A survey aircraft's fin carries a yaw-control surface that stands straight on its servo, without a linkage. Take the servo's output as the datum. The hinge axis rises from it, leaning 9.5° aft. A shaft on the servo ends in a hexagon of 6 mm across flats, from 11.7 to 27.7 mm along the axis. At the top, a 4.4 mm hole in the fin, 9 mm deep, begins 241.8 mm along the axis.

The fin's lower edge above the surface is level, 238.5 mm over the datum, and the tail cone's back lies at about the datum's height. The recess in the fin has a 5.1 mm radius about the axis, and the trailing edge lies 45 mm behind it. The surface turns 25° each way. Air makes 0.06 N m, and the servo stalls at 0.7 N m. Demand is 150 a year, for outdoor use.

The servo's shaft is the lower bearing and the drive at once, so the foot has to grip it and the head only needs a pin. I print the whole surface hollow in PA12, with 0.9 mm walls, and paint it.

The foot is solid for about 18 mm. It has a hexagonal socket, 6.2 mm across flats and 16.5 mm deep, which leaves 0.1 mm all round for glue and takes the full 16 mm of the shaft. The head ends in a 4 mm pintle that turns in the fin's 4.4 mm hole.

The nose has a 4.6 mm radius about the axis and clears the recess by 0.5 mm. Because the axis leans, ends cut square to it would drop 7.4 mm from the hinge to the trailing edge. The head is therefore cut level, 1.2 mm under the fin's edge, and so is the foot behind the nose. Two 1 mm ribs stiffen the sides, and a 4.1 mm hole lets the powder out.

The part in FreeCAD (millimetres):

```python
"""Rudder.

The part's origin is the servo's output, with z up along the hinge and x aft.
RUDDER_X is measured from the aircraft's nose, RUDDER_Z and STOCK_Z from the floor; the servo's output is at STOCK_Z.
"""

import math
import FreeCAD as App
import Part
from FreeCAD import Vector

BOND = 0.1  # glue line
PRINT_WALL = 0.9
EDGE = 0.45
TAIL_NOSE = 4.6
RUDDER_X = 1431
RUDDER_Z = (344, 571)
RUDDER_SWEEP = 9.5
RUDDER_CHORD = 45
STOCK_Z = 332.5
STOCK_HEX = 6
STOCK_GRIP = 16
Y = Vector(0, 1, 0)
Z = Vector(0, 0, 1)


def ring_of(diameter, first=0, count=4):
    turns = [math.radians(first + 360 * k / count) for k in range(count)]
    return [(diameter / 2 * math.cos(t), diameter / 2 * math.sin(t)) for t in turns]


def block(x0, x1, y0, y1, z0, z1):
    return Part.makeBox(x1 - x0, y1 - y0, z1 - z0, Vector(x0, y0, z0))


def rod(diameter, start, direction, length):
    return Part.makeCylinder(diameter / 2, length, start, direction)


def prism(face, z0, z1):
    return face.translated(Z * z0).extrude(Z * (z1 - z0))


RUDDER_TAN = math.tan(math.radians(RUDDER_SWEEP))
RUDDER = App.Placement(
    Vector(RUDDER_X - (RUDDER_Z[0] - STOCK_Z) * RUDDER_TAN, 0, STOCK_Z),
    App.Rotation(Y, RUDDER_SWEEP),
)  # z along the hinge


def teardrop(nose, chord, inset=0):
    """The section of a control surface about its hinge."""
    radius, end = nose - inset, chord - 14 * bool(inset)
    tail = [Vector(end, side * (EDGE + (nose - EDGE) * (1 - end / chord) - inset), 0) for side in (1, -1)]
    turns = [math.atan2(p.y, p.x) + side * math.acos(radius / p.Length) for p, side in zip(tail, (1, -1))]
    upper, lower = [Vector(radius * math.cos(t), radius * math.sin(t), 0) for t in turns]
    arc = Part.Arc(upper, Vector(-radius, 0, 0), lower).toShape()
    sides = Part.makePolygon([lower, tail[1], tail[0], upper])
    return Part.Face(Part.Wire([arc, *sides.Edges]))


def control_surface(nose, chord, z0, z1, ribs):
    """A hollow surface along z, from z0 to z1; ribs: (z, thickness)."""
    walls = sorted([(z0, 8), (z1, 8), *ribs])
    surface = prism(teardrop(nose, chord), z0, z1)
    for (a, thick_a), (b, thick_b) in zip(walls, walls[1:]):
        if b - a < thick_a + thick_b:
            continue
        surface = surface.cut(prism(teardrop(nose, chord, PRINT_WALL), a + thick_a / 2, b - thick_b / 2))
    return surface.cut(rod(4.1, Vector(6.4, 0, z0 - 1), Z, z1 - z0 + 2))  # lets the powder out


def rudder_span():
    """Where the rudder begins and ends along its hinge."""
    return [(z - STOCK_Z) / math.cos(math.radians(RUDDER_SWEEP)) for z in RUDDER_Z]


def hexagon(flats):
    corners = [Vector(x, y, 0) for x, y in ring_of(flats / math.cos(math.pi / 6), 30, 6)]
    return Part.Face(Part.makePolygon([*corners, corners[0]]))


z0, z1 = rudder_span()
rudder = control_surface(
    TAIL_NOSE,
    RUDDER_CHORD,
    z0,
    z1 + 9,
    [(z0 + STOCK_GRIP / 2 + 1, STOCK_GRIP + 2), (z0 + 80, 1), (z0 + 155, 1), (z1 + 1, 7.9)],
)
to_part = RUDDER.inverse().toMatrix()
rudder = rudder.cut(block(1300, 1600, -30, 30, RUDDER_Z[1] - 1.2, 700).transformed(to_part))
rudder = rudder.cut(block(RUDDER_X + TAIL_NOSE, 1600, -30, 30, 300, RUDDER_Z[0] - 0.8).transformed(to_part))
rudder = rudder.cut(prism(hexagon(STOCK_HEX + 2 * BOND), z0 - 1, z0 + STOCK_GRIP + 0.5))  # for the stock
rudder = rudder.fuse(Part.makeCylinder(2, 12, Vector(0, 0, z1 - 4)))  # upper pintle

result = rudder.removeSplitter()
Part.show(result)
```
